Weld current must not find its way through our robot arm, so a plate has to isolate the arm's steel base plate from the aluminium carriage below. The open voltage is low, but dust and damp are usual.

The datum is the arm's vertical axis, x forward. The base plate is 200 mm square and centred. The carriage reaches from x = -170 to 100 and y = ±122, and a steel bracket stands on it behind x = -115. Locating pins of 10 mm stand 6 mm up from the carriage at (0, ±75), and 6 mm down from the base plate at (±85, 0). Clamping screws pass in 12 mm insulating bushes at (±85, ±85). The arm's cables turn through a 120 mm opening in the middle.

The arm tilts with up to 460 N m. 150 a year.

Phenolic laminate insulates, and it stays stiff under clamped screws where a soft plastic would creep. It is routed from 10 mm sheet.

The thickness follows from the pins. They stand 6 mm in from either face, so 10 mm leaves 4 mm of air between each pin's tip and the metal opposite. At 6 mm they would touch. The two pairs lie at different places, so no pin meets another.

Each pair has one round hole and one slot that points at it. The plate thus locates the arm without fighting small errors in pin spacing.

The outline is 208 x 244 mm. It stands out past the base plate by 22 mm at each side and 8 mm at the rear, where it stops 7 mm short of the bracket. That lengthens the path for dirt to bridge. At the front it ends flush. The bush holes are 12.5 mm.

CAD program (CadQuery, mm):

```python
"""Insulating plate."""

import cadquery as cq

BASE_DOWEL = (10, 24)
PIN_PLAY = 0.02  # a slot is this much wider than its dowel; the round holes are drawn at the dowel's own size
DOWEL_SLOT = 2  # the second of two dowels has this much room along their line
DECK_DOWELS, BASE_DOWELS = [(0, y) for y in (-75, 75)], [(x, 0) for x in (-85, 85)]  # no dowel reaches through the insulating plate
DECK_Y = 244
INSULATOR_X = (-108, 100)
INSULATOR_T = 10
FOOTPLATE_SCREWS = [(x, y) for x in (-85, 85) for y in (-85, 85)]
BUSH_D = 12
CABLE_WELL = 120


def dowel_seats(plate, points, d, angle):
    """A hole for the first of two dowels, and for the second a slot that points at it."""
    hole, slot = points
    width = d + PIN_PLAY
    return (
        plate.pushPoints([hole])
        .hole(d)
        .pushPoints([slot])
        .slot2D(DOWEL_SLOT + width, width, angle)
        .cutThruAll()
    )


def make_insulating_plate():
    plate = (
        cq.Workplane("XY", origin=(INSULATOR_X[0], 0, 0))
        .box(INSULATOR_X[1] - INSULATOR_X[0], DECK_Y, INSULATOR_T, centered=(False, True, False))
        .edges("|Z")
        .fillet(6)
        .faces(">Z")
        .workplane(origin=(0, 0, 0))
        .pushPoints(FOOTPLATE_SCREWS)
        .hole(BUSH_D + 0.5)
        .pushPoints([(0, 0)])
        .hole(CABLE_WELL)
    )
    for dowels, angle in ((DECK_DOWELS, 90), (BASE_DOWELS, 0)):
        plate = dowel_seats(plate, dowels, BASE_DOWEL[0], angle)
    return plate


result = make_insulating_plate()
```
